This pin joins the rod end of a push strut to the arm that it swings. The arm has two lugs, each 12 mm thick with a 20 mm bore, 26.5 mm apart. The rod end's ball between them is 25 mm wide and also bored 20 mm. Taking the upper lug's top face as datum, the lower lug ends 50.5 mm down. The lugs stand on a flat pad 37 mm to the side of the pin's axis; above and below them there is room for 100 mm.

The strut pushes and pulls with 2.6 kN at its drive's rating and 5.2 kN at peak, and the joint turns with every swing. The lugs must not be squeezed together, and a fitter must be able to undo the pin with spanners. An M16 lock nut, 19.6 mm high, and its 3 mm washer are in stock. Make 120 a year, for a hall with oil mist.

A nut that clamped the lugs would bend them inward, so it tightens against a shoulder instead. The shank is 51 mm long, 0.5 mm more than the lugs measure over all, and the washer seats on its end.

At the peak of 5.2 kN the shank sees 8 MPa in double shear. In bending, 2,600 N x 13 mm / 785 mm³ gives 43 MPa. Plain C45 is ample. The shank is 19.97 mm, to slide into 20 mm bores.

Below it, a 5 mm undercut of 13 mm diameter lets the M16 thread run out, so that nothing keeps the washer off the shoulder. The pin ends 77 mm below the head, just past the lock nut.

The head is 29 mm across and 7 mm high. Two flats milled to 24 mm let a spanner hold it while the nut is turned. The rest is turned, then zinc-plated against the damp and oil.

CAD program (FreeCAD, mm):

```python
"""Clevis pin."""

import FreeCAD as App
import Part
from FreeCAD import Vector

LUG_T = 12
LUG_GAP = 13.25
EYE_BORE = 20


def chamfered(profile):
    """A turned profile's corners (diameter, z) or (diameter, z, chamfer) as plain points on the XZ plane."""
    points, out = [Vector(c[0] / 2, 0, c[1]) for c in profile], []
    for k, (p, c) in enumerate(zip(points, profile)):
        if len(c) > 2:
            out += [p + (q - p).normalize() * c[2] for q in (points[k - 1], points[(k + 1) % len(points)])]
        else:
            out.append(p)
    return out


def half_section(profile):
    points = chamfered(profile)
    return Part.Face(Part.makePolygon(points + points[:1]))


def block(x0, x1, y0, y1, z0, z1):
    corner = Vector(min(x0, x1), min(y0, y1), min(z0, z1))
    return Part.makeBox(abs(x1 - x0), abs(y1 - y0), abs(z1 - z0), corner)


EYE_PIN_FLATS, CLEVIS_PIN_SHANK = 24, 2 * (LUG_GAP + LUG_T) + 0.5  # the clevis pin's nut seats on its shoulder
UNDERCUT = (13, 5)  # DIN 76 B, for M16
length, shank = 77, CLEVIS_PIN_SHANK
profile = [(0, -length), (16, -length, 1.5), (16, -shank - UNDERCUT[1]), (UNDERCUT[0], -shank - UNDERCUT[1]), (UNDERCUT[0], -shank),
           (EYE_BORE - 0.03, -shank, 0.5), (EYE_BORE - 0.03, 0), (29, 0, 0.5), (29, 7, 1), (0, 7)]

pin = half_section(profile).revolve(Vector(0, 0, 0), Vector(0, 0, 1), 360)
for s in (-1, 1):
    pin = pin.cut(block(-15, 15, s * EYE_PIN_FLATS / 2, s * 15, 2, 7))

result = pin.removeSplitter()
Part.show(result)
```
